- A raised field on top of a pump motor, where the plant's tag can go.
- It sits on the motor's frame, a steel tube 168 mm outside and 3 mm thick.
- Place: centred 22 mm from the frame's rear end and 13° to one side of the top. It must stay clear of the end itself, which is turned afterwards.
- Nothing may stand into the frame's bore, which has to take an expanding mandrel.
- After this part is fitted, the frame is stretched round to its final size, by about 0.4%. The part must go with it and stay on.
- No load in service. It is painted together with the frame.
- Yearly need: 2,000.

Nothing may stand into the frame's bore, so this is a small plate welded to its skin instead of one held by screws or rivets.

- **Curve:** pressed to the frame's 84 mm radius, so that it lies flat on the tube and can be spot welded.
- **Thickness:** 2 mm. The edge still shows as a step under the paint.
- **Size:** 21 mm along the motor and 32° round it, about 47 mm. It ends 11.5 mm short of the frame's end, clear of the turning.
- **Corners:** rounded to 4 mm, so that no sharp corner stands up where hands reach over the motor.
- **Material:** DC01, a soft steel that welds well. When the frame is stretched, the plate has to give about 0.004 × 47 = 0.2 mm, which this steel does without cracking.

The blank is laser cut, then pressed to its curve in a die. At 47 mm it is too short for plate rolls, which would leave its ends flat.

The part in OpenSCAD (millimetres):

```openscad
/* Tag plate. The origin is the middle of its underside, on the frame's skin; z points away from the motor's axis. */

$fn = 96;

MOTOR_R = 84;
PLATE_CORNER = 4;
PAD_W = 21;
PAD_ARC = 16;
PAD_T = 2;

wide = PAD_W;
half_arc = PAD_ARC;
thick = PAD_T;
corner = PLATE_CORNER;
eps = 0.1;

// Curved shell around the motor axis, which runs along x
module shell() {
    rotate([90, 0, 90])
        linear_extrude(height = wide + 2 * eps, center = true)
            difference() {
                circle(r = MOTOR_R + thick, $fn = 720);
                circle(r = MOTOR_R, $fn = 720);
            }
}

// Radial block that ends the plate at +half_arc, with rounded corners
module end_block() {
    rotate([-half_arc, 0, 0])
        linear_extrude(height = MOTOR_R + 2 * thick)
            offset(r = corner)
                offset(delta = -corner)
                    translate([-wide / 2, -MOTOR_R])
                        square([wide, MOTOR_R]);
}

translate([0, 0, -MOTOR_R])
    intersection() {
        shell();
        end_block();
        mirror([0, 1, 0]) end_block();
    }
```
